This case keeps a leg trainer's worm and wheel in mesh. Datum: crank axis and the wheel's middle plane; x toward the user, y up, z left. The wheel is 78.5 in diameter, with a 20 mm hub. A 17 × 35 × 10 bearing sits from z −20 to −30. A cover closes the case at z 16, centred by an 83 mm spigot 3 long and held by four M4 screws on a 48.5 radius, at −10°, 52°, 122° and 186° from +x. The worm, 19.5 in diameter, runs along x at y −46; its 22 × 7 bearings lie from 21 to 28 either side. An M24 × 1.5 adjuster enters from +x. The motor's 22 mm spigot and face meet the case at x −43, with M5 screws at z ±23. M6 screws at (−25, −68), (25, −68) and (12, −87) clamp it between plates at z ±16. The plastic housing's socket, 43.5 across, slips over the crank bearing's hub from z −29.5 outward, so the gussets must end short of it. Loads are 1.95 kN on the crank bearing and 1.13 kN along the worm. Greased for life; 3,000 a year.

Mesh depends on two crossed bores keeping their 46 mm, so both belong in one rigid piece. A380 is die cast with a 3 mm floor, sides of about 4 and 2° draft; seats, threads and joint faces are then machined.

The worm's line is one through bore of 22. It seats both bearings and the motor's spigot, so they share an axis, and the 19.5 mm worm passes through it. At the far end it opens into 10 mm of M24 thread, whose core is wider than the bearing. A circlip groove backs the motor-side bearing.

The wheel's room is 82 across at its mouth and narrows with the draft, which leaves about 1 clear at the wheel's deeper face. Below it the crank bearing is pressed against a floor and kept by a circlip. At 1.95 kN its seat sees 1950 / (35 × 10) = 5.6 MPa. Five gussets stiffen its hub.

Three bosses run the full 32 mm between the plates, so the screws clamp solid metal. Webs tie them to the worm's tunnel. Two scallops remove the feather edges where tunnel and wheel room meet.

The model, in CadQuery:

```python
"""Gear case."""

import math
import cadquery as cq

MODULE = 1.25
TEETH = 60
WORM_PITCH_D = 17
WHEEL_PITCH_D = MODULE * TEETH
WORM_Y = -(WHEEL_PITCH_D + WORM_PITCH_D) / 2
WORM_SHOULDER = 21
WORM_END = 28
MAGNET_R = 30
SHAFT_SHOULDER = 20
ADJUSTER_THREAD = 24
ADJUSTER_PITCH = 1.5
CRANK_BEARING = (17, 35, 10, 22.8)
WORM_BEARING = (8, 22, 7, 12.5)
WORM_CLIP = (23, 1, 2.5, 4.2, 5.1)
CRANK_CLIP = (37, 1.5, 3.4, 5.4, 8)
CLIP_PLAY = 0.1
SEAT_GRIP = 0.012
SEAT_PLAY = 0.012
CASE_R, CASE_HALF, CASE_WALL, CASE_DRAFT, ROOM_R = 45, 16, 3, 2, 41
SPIGOT_D = 83
SPIGOT_H = 3
SEAT_LEAD = 0.5
HUB_R, HUB_END, HUB_HOLE = 22, 36, 29
TUNNEL_R, TUNNEL_END, TUNNEL_TAP, TUNNEL_CORE = 14.5, 41, 10, 12.5
SCALLOP_D, SCALLOP_W, SCALLOP_UP = 16, 8, 6  # two scallops take the feather edges off, where the tunnel breaks into the wheel's room
MOTOR_FACE, FLANGE_T, FLANGE_W, FLANGE_H, FLANGE_DRAFT, MOTOR_SCREW_Z = -43, 6, 58, 32, 1, 23
LUG_D = 9.5
LUG_CIRCLE = 48.5
LUG_ANGLES = (-10, 52, 122, 186)
MOUNT_D, MOUNT_HOLE, MOUNTS = 14, 6.6, ((-25, -68), (25, -68), (12, -87))
GUSSET_ANGLES, GUSSET_T, HANGER_T, HANGER_HALF = (0, 45, 90, 135, 180), 3, 5.5, 14
SOCKET_END = 29.5
CLAMP_HOLE = 5.5


def tan(degrees):
    return math.tan(math.radians(degrees))


def polar(radius, degrees):
    return radius * math.cos(math.radians(degrees)), radius * math.sin(math.radians(degrees))


def turned(points, axis="Z"):
    """A round solid from its half section: (radius, place along the axis)."""
    if axis == "X":
        return cq.Workplane("XY").polyline([p[::-1] for p in points]).close().revolve(360, (0, 0, 0), (1, 0, 0))
    return cq.Workplane("XZ").polyline(points).close().revolve(360, (0, 0, 0), (0, 1, 0))


def cone(diameter, z0, z1, draft):
    """A round boss or pin with that diameter at z0, which narrows by the draft toward z1."""
    return turned([(0, z0), (diameter / 2, z0), (diameter / 2 - abs(z1 - z0) * tan(draft), z1), (0, z1)])


LUGS = [polar(LUG_CIRCLE, angle) for angle in LUG_ANGLES]
CASE_SEAT = (CRANK_BEARING[1] - SEAT_GRIP, SHAFT_SHOULDER + CRANK_BEARING[2])  # diameter, floor
CRANK_GROOVE = (CLIP_PLAY - SHAFT_SHOULDER, CRANK_CLIP[1] + 2 * CLIP_PLAY - SHAFT_SHOULDER)
ROOM_FLOOR, TUNNEL_D = CASE_HALF - CASE_WALL, WORM_BEARING[1] + SEAT_PLAY
WORM_GROOVE = (-WORM_END - WORM_CLIP[1], CLIP_PLAY - WORM_END)


def lugs(width, z0, z1):
    """The four ears for the cover's screws."""
    ears = cq.Workplane("XY")
    for angle in LUG_ANGLES:
        x, y = polar(LUG_CIRCLE - 3, angle)
        ears = ears.union(
            cq.Workplane("XY", origin=(x, y, z0)).slot2D(6 + width, width, angle).extrude(z1 - z0, taper=CASE_DRAFT)
        )
    return ears


def bearing_hub(root):
    """The hub round a crank bearing with its gussets, standing on a wall at z = root."""
    hub = cone(2 * HUB_R, CASE_HALF, HUB_END, CASE_DRAFT).faces(">Z").edges().fillet(1.5)
    gussets = (
        cq.Workplane("XY", origin=(0, 0, root - 0.5))
        .polarArray(MAGNET_R, GUSSET_ANGLES[0], GUSSET_ANGLES[-1], len(GUSSET_ANGLES))
        .rect(HUB_R, GUSSET_T)
        .extrude(SOCKET_END - root, taper=CASE_DRAFT)
        .intersect(turned([(0, root - 1), (ROOM_R - 1, root - 1), (HUB_R - 1, SOCKET_END - 1), (0, SOCKET_END - 1)]))
    )
    return hub.union(gussets)


def gear_case_skin():
    """The outside of the die casting."""
    flange = (
        cq.Workplane("XY", origin=(MOTOR_FACE + FLANGE_T / 2 - 0.5, WORM_Y, 0))
        .rect(FLANGE_T + 1, 2 * FLANGE_H)
        .extrude(FLANGE_W / 2 + 1, taper=FLANGE_DRAFT)
        .mirror("XY", union=True)
        .intersect(
            cq.Workplane("YZ", origin=(MOTOR_FACE, WORM_Y, 0)).ellipse(FLANGE_H / 2, FLANGE_W / 2).extrude(2 * FLANGE_T)
        )
    )
    tunnel = turned([(0, MOTOR_FACE + 1), (TUNNEL_R, MOTOR_FACE + 1), (TUNNEL_R, TUNNEL_END), (0, TUNNEL_END)], "X")
    skin = (
        cone(2 * CASE_R, 0, -CASE_HALF, CASE_DRAFT)
        .faces("<Z").edges().fillet(3)
        .union(cone(2 * CASE_R, 0, CASE_HALF, CASE_DRAFT))
        .union(bearing_hub(CASE_HALF).mirror("XY"))
        .union(lugs(LUG_D + 1, 0, CASE_HALF))
        .union(tunnel.translate((0, WORM_Y, 0)))
        .union(flange)
    )
    hangers = [(x, WORM_Y - TUNNEL_R / 2) for x, _ in MOUNTS[:2]]
    chain = [hangers[0], MOUNTS[0], MOUNTS[2], MOUNTS[1], hangers[1]]
    for a, b in zip(chain, chain[1:]):
        middle = cq.Plane(
            origin=((a[0] + b[0]) / 2, (a[1] + b[1]) / 2, 0), xDir=(b[0] - a[0], b[1] - a[1], 0), normal=(0, 0, 1)
        )
        skin = skin.union(
            cq.Workplane(middle)
            .rect(math.dist(a, b), HANGER_T)
            .extrude(HANGER_HALF, taper=CASE_DRAFT)
            .mirror("XY", union=True)
        )
    skin = skin.union(cq.Workplane("XY").polyline(chain).close().extrude(CASE_WALL / 2, both=True))
    for x, y in MOUNTS:
        for end in (-CASE_HALF, CASE_HALF):
            skin = skin.union(cone(MOUNT_D, 0, end, CASE_DRAFT).translate((x, y, 0)))
    return skin


def wheel_room():
    return cone(2 * ROOM_R, CASE_HALF + 1, -ROOM_FLOOR, CASE_DRAFT).faces("<Z").edges().fillet(1.5)


def mount_pins(end):
    """The cored holes for the three mounting screws, from the parting to that end."""
    pins = cq.Workplane("XY")
    for x, y in MOUNTS:
        pins = pins.union(cone(MOUNT_HOLE, 0, end, -CASE_DRAFT).translate((x, y, 0)))
    return pins


bore, seat, floor, lead = TUNNEL_D / 2, CASE_SEAT[0] / 2, CASE_SEAT[1], SEAT_LEAD
case = (
    gear_case_skin()
    .cut(wheel_room())
    .cut(mount_pins(CASE_HALF))
    .cut(mount_pins(-CASE_HALF))
    .cut(cq.Workplane("XY", origin=(0, 0, CASE_HALF)).circle(SPIGOT_D / 2).extrude(-(SPIGOT_H + 0.5)))
    .cut(turned([(0, -ROOM_FLOOR), (seat + lead, -ROOM_FLOOR), (seat, -ROOM_FLOOR - lead), (seat, -floor), (HUB_HOLE / 2, -floor),
                 (HUB_HOLE / 2, -HUB_END), (0, -HUB_END)]))
    .cut(cone(CRANK_CLIP[0], *CRANK_GROOVE, 0))
    .cut(cq.Workplane("XY").pushPoints(LUGS).circle(2).extrude(CASE_HALF))  # M4
)

groove, tapped, core = WORM_CLIP[0] / 2, ADJUSTER_THREAD / 2, (ADJUSTER_THREAD - ADJUSTER_PITCH) / 2
worm_bore = turned([(0, MOTOR_FACE), (bore + lead, MOTOR_FACE), (bore, MOTOR_FACE + lead), (bore, WORM_GROOVE[0]), (groove, WORM_GROOVE[0]), (groove, WORM_GROOVE[1]),
                    (bore, WORM_GROOVE[1]), (bore, TUNNEL_END - TUNNEL_CORE), (core, TUNNEL_END - TUNNEL_CORE), (core, TUNNEL_END - TUNNEL_TAP),
                    (tapped, TUNNEL_END - TUNNEL_TAP), (tapped, TUNNEL_END), (0, TUNNEL_END)], "X")  # M24 x 1.5
case = case.cut(worm_bore.translate((0, WORM_Y, 0)))

for end in (-1, 1):
    case = case.cut(
        cq.Workplane("YZ", origin=(end * WORM_SHOULDER, WORM_Y + SCALLOP_UP, 0))
        .circle(SCALLOP_D / 2)
        .extrude(-end * SCALLOP_W)
    )

case = case.cut(
    cq.Workplane("YZ", origin=(MOTOR_FACE, WORM_Y, 0))
    .pushPoints([(0, -MOTOR_SCREW_Z), (0, MOTOR_SCREW_Z)])
    .circle(CLAMP_HOLE / 2)
    .extrude(FLANGE_T)
)

result = case
```
